- Stiff outer part of a left leg on a walking machine, between a spring leaf and the foot. Left is as seen by someone who faces the machine's nose.
- Datum: the body's axis, with y outward along the leg and z = 0 at the leaf's mid-height.
- The leaf (13 mm high, 0.3 mm thick) lies on the rear face from y = 59 to 66, on a seat turned 6° toward the body. Two 2.98 mm spigots at y = 62.5, z = ±3.25 reach 1.5 mm past it; countersunk M2 screws come from the front.
- A vertical M3 screw at y = 120 is the foot. It clamps a stack that begins at z = −2 and rises 9.5 mm. A drum in the stack sweeps a radius of 9.7 mm when turned.
- Loads: 1.3 N upward on the foot; a wire pulls the drum toward the body with 5.6 N.
- Bending must stay in the leaf, where it is measured.
- Six a year.

Stiffness comes first. A bar 3 mm thick is ten times as thick as the leaf. Even in aluminium it is then about 360 times as stiff for the same height, so practically all the bending stays in the leaf. Aluminium also keeps the lifted leg light.

The bar is 13 mm high to match the leaf. Near the foot it steps down to 4.5 mm, because the drum has to sit low. The step is at y = 107, 13 mm from the screw, so the drum turns fully round with about 3 mm to spare. A 1.5 mm radius eases the corner.

An M3 thread would leave no wall in a 3 mm bar, so the end widens into a boss 5.5 mm square, which leaves 1.25 mm round the thread.

I mill it from stock. The seat is cut with the bar tilted 6°, and its 3 mm holes are reamed square to it, so that the spigots set the foot's height.

CAD program (build123d, mm):

```python
"""Leg bar. Stiff outer part of a left leg, along y from the body's axis, with the tapped boss of the foot. x points rearward."""

import math
from collections import namedtuple
from build123d import *

ROOT_Y = 28  # where the leaf's free length starts, at the body
FOOT_Y = 120
HEIGHT = 13  # leaf and leg bar
PLATE = 3  # thickness of the leg bar
EDGE = 0.3  # lead-in chamfers
Screw = namedtuple("Screw", "d pitch length head_d head_h slot")
FOOT_SCREW = Screw(3, 0.5, 25, 5.5, 2, 0.8)  # ISO 1207
LEAF_FREE = 31
LAP = 7  # clamped length at each end
SEAT_ANGLE = 6  # the leaf's seat on the body slants too, so that the flat leaf is bent far enough to stretch the wire when it is cold
SCREW_GAP = 6.5
SPIGOT_HOLE = 3
COUNTERSINK = 3.9
BAR_Y = ROOT_Y + LEAF_FREE
STEP_Y, STEP_R = 107, 1.5
BOSS, BOSS_H = 5.5, 4.5
BOSS_TOP = BOSS_H - HEIGHT / 2
SEAT_DROP = LAP / 2 * math.tan(math.radians(SEAT_ANGLE))
SEAT_THICK = (PLATE - SEAT_DROP) / math.cos(math.radians(SEAT_ANGLE))
BAR_SEAT = Pos(PLATE / 2 - SEAT_DROP, BAR_Y + LAP / 2, 0) * Rot(0, 0, -SEAT_ANGLE)
UP = (Align.CENTER, Align.CENTER, Align.MIN)
DOWN = (Align.CENTER, Align.CENTER, Align.MAX)
SCREW_ZS = (-SCREW_GAP / 2, SCREW_GAP / 2)
REARWARD, FORWARD = Rot(0, 90, 0), Rot(0, -90, 0)  # turn a piece's z to +x or to -x
BAR_OUTLINE = [(BAR_Y, -HEIGHT / 2), (FOOT_Y + BOSS / 2, -HEIGHT / 2), (FOOT_Y + BOSS / 2, BOSS_TOP),
               (STEP_Y, BOSS_TOP), (STEP_Y, HEIGHT / 2), (BAR_Y, HEIGHT / 2)]


def cut_seat(seat):
    """A leaf's slanted seat, with two holes square to it: reamed for the spigots, and countersunk in front."""
    sink = (COUNTERSINK - SPIGOT_HOLE) / 2
    with Locations(seat * REARWARD):
        Box(2 * HEIGHT, 2 * LAP, PLATE, align=UP, mode=Mode.SUBTRACT)
    with Locations(*[seat * Pos(0, 0, z) * FORWARD for z in SCREW_ZS]):
        Cylinder(SPIGOT_HOLE / 2, PLATE, align=UP, mode=Mode.SUBTRACT)
        Cone(SPIGOT_HOLE / 2 + 2 * EDGE, SPIGOT_HOLE / 2, 2 * EDGE, mode=Mode.SUBTRACT)
        with Locations((0, 0, SEAT_THICK)):
            Cone(SPIGOT_HOLE / 2, SPIGOT_HOLE / 2 + 2 * sink, 2 * sink, mode=Mode.SUBTRACT)


with BuildPart() as bar:
    with BuildSketch(Plane.YZ) as outline:
        Polygon(*BAR_OUTLINE, align=None)
        fillet(outline.vertices().sort_by_distance((STEP_Y, BOSS_TOP, 0))[0], STEP_R)
    extrude(amount=PLATE / 2, both=True)
    with Locations((0, FOOT_Y, BOSS_TOP)):
        Box(BOSS, BOSS, BOSS_H, align=DOWN)
        Cylinder(FOOT_SCREW.d / 2, BOSS_H, align=DOWN, mode=Mode.SUBTRACT)
    cut_seat(BAR_SEAT)

result = bar.part
```
